- Closes the gear case of a swivelling wheel turret from below and keeps the axle in.
- Datum: swivel axis, floor z = 0.
- Upper case half ends at z 12: 18 × 20 inside, 21 × 23 outside (x × y).
- Two posts of that half, Ø5.5, at x = ±16.5, end at z 12; 2.1 pilot holes for 2.6 × 8 screws.
- Steel axle Ø3 along y at z 12, 175 rpm. A gear on it reaches down to z 5.5.
- Wheels Ø24 at y = ±15, 5 wide, hubs from y = ±11.7.
- Must pass over floor strips 2 mm high and turn inside a well of radius 25.8.
- At stall the gear teeth push the axle down with about 8 N and sideways with about 29 N.
- Hair and dust from the floor. Yearly need: 100,000.

Between the gear at z 5.5 and the floor strip at z 2 there is room for one thin floor. It lies from z 3.6 to 5.1, which leaves 0.4 mm under the gear and 1.6 mm over the strip.

From it rises the lower half of the case, with 1.5 mm walls that meet the upper half at z 12. Half bearings of 3.15 mm in its edge complete those for the axle. Acetal is chosen because the axle runs directly in them. Even 29 N on one bearing is only 29 ÷ (1.5 × 3) = 6 MPa.

The floor is a 46 mm disc, which stays 2.8 mm clear of the well. Two bays, 24 mm wide, are cut from its edge for the wheels.

At each screw a column rises to z 13 and takes the post's end in a socket 1 mm deep, so the halves line up before the screws go in. The screw heads sink into the columns from below. All of it draws straight from the mould, with a sprue on the underside.

The part in FreeCAD (millimetres):

```python
"""Turret cover."""

from math import radians, tan

import FreeCAD as App
import Part
from FreeCAD import Vector

WALL = 2
DRAFT = 0.6
LEAD = 0.3  # lead-in of bores and spigots
CLEAR_D = 2.9
WELL_D = 5.8
WELL_OUT_D, SOCKET_D, SOCKET_DEEP = 8.6, 5.8, 1
RUN_PLAY = 0.15
TURRET_D = 46
WHEEL_D = 24
AXLE_Z, AXLE_D, AXLE_L = WHEEL_D / 2, 3, 34.4
CASE_L, CASE_W, CASE_WALL = 18, 20, 1.5  # gear case under the turret, inside
TURRET_COVER_Z = 3.6
TURRET_SCREW_X = 16.5
SIDES = (-1, 1)


def lean(height, angle=DRAFT):
    return abs(height) * tan(radians(angle))


def outline(length, width, radius, z):
    """A rounded rectangle about the z axis at height z."""
    x, y = length / 2 - radius, width / 2 - radius
    centres = [(x, y), (-x, y), (-x, -y), (x, -y)]
    arcs = [
        Part.makeCircle(radius, Vector(cx, cy, z), Vector(0, 0, 1), 90 * i, 90 * (i + 1))
        for i, (cx, cy) in enumerate(centres)
    ]
    edges = []
    for i, arc in enumerate(arcs):
        following = arcs[(i + 1) % 4]
        edges += [arc, Part.makeLine(arc.Vertexes[-1].Point, following.Vertexes[0].Point)]
    return Part.Wire(edges)


def block(length, width, root, tip, radius):
    """A drafted block, length along x and width along y at its root."""
    inset = lean(tip - root)
    return Part.makeLoft(
        [
            outline(length, width, radius, root),
            outline(length - 2 * inset, width - 2 * inset, radius - inset, tip),
        ],
        True,
        True,
    )


def post(d, root, tip):
    """A drafted round post, d across at its tip."""
    return Part.makeCone(d / 2 + lean(tip - root), d / 2, tip - root, Vector(0, 0, root))


def bore(d, mouth, end, lead=LEAD):
    """A cored hole down from its mouth, with a lead-in there."""
    hole = Part.makeCylinder(d / 2, mouth - lead - end, Vector(0, 0, end))
    return hole.fuse(Part.makeCone(d / 2, d / 2 + lead, lead, Vector(0, 0, mouth - lead)))


def rod(d, low, high):
    return Part.makeCylinder(d / 2, high - low, Vector(0, 0, low))


def turret_case(root, tip):
    """One half of the case round the axle's gear, with half bearings at its open edge."""
    spread = 2 * CASE_WALL + 2 * lean(tip - root)
    case = block(CASE_L + spread, CASE_W + spread, root, tip, 2)
    case = case.cut(block(CASE_L, CASE_W, tip, root, 1))
    axle = Part.makeCylinder(
        (AXLE_D + RUN_PLAY) / 2, AXLE_L, Vector(0, -AXLE_L / 2, AXLE_Z), Vector(0, 1, 0)
    )
    return case.cut(axle)


floor = TURRET_COVER_Z + CASE_WALL
cover = Part.makeCylinder(TURRET_D / 2, CASE_WALL, Vector(0, 0, TURRET_COVER_Z))
for side in SIDES:
    y = side * (CASE_W / 2 + CASE_WALL + 0.3 + TURRET_D / 2)
    corner = Vector(-WHEEL_D / 2, y - TURRET_D / 2, TURRET_COVER_Z - 1)
    cover = cover.cut(Part.makeBox(WHEEL_D, TURRET_D, CASE_WALL + 2, corner))

screws = [Vector(side * TURRET_SCREW_X, 0, 0) for side in SIDES]
posts = [post(WELL_OUT_D, floor, AXLE_Z + SOCKET_DEEP).translated(p) for p in screws]
cover = cover.multiFuse([turret_case(floor, AXLE_Z)] + posts).removeSplitter()
for p in screws:
    cover = cover.cut(post(WELL_D, TURRET_COVER_Z, AXLE_Z - WALL).translated(p))
    cover = cover.cut(bore(SOCKET_D, AXLE_Z + SOCKET_DEEP, AXLE_Z).translated(p))
    cover = cover.cut(rod(CLEAR_D, AXLE_Z - WALL, AXLE_Z).translated(p))

result = cover.removeSplitter()
Part.show(result)
```
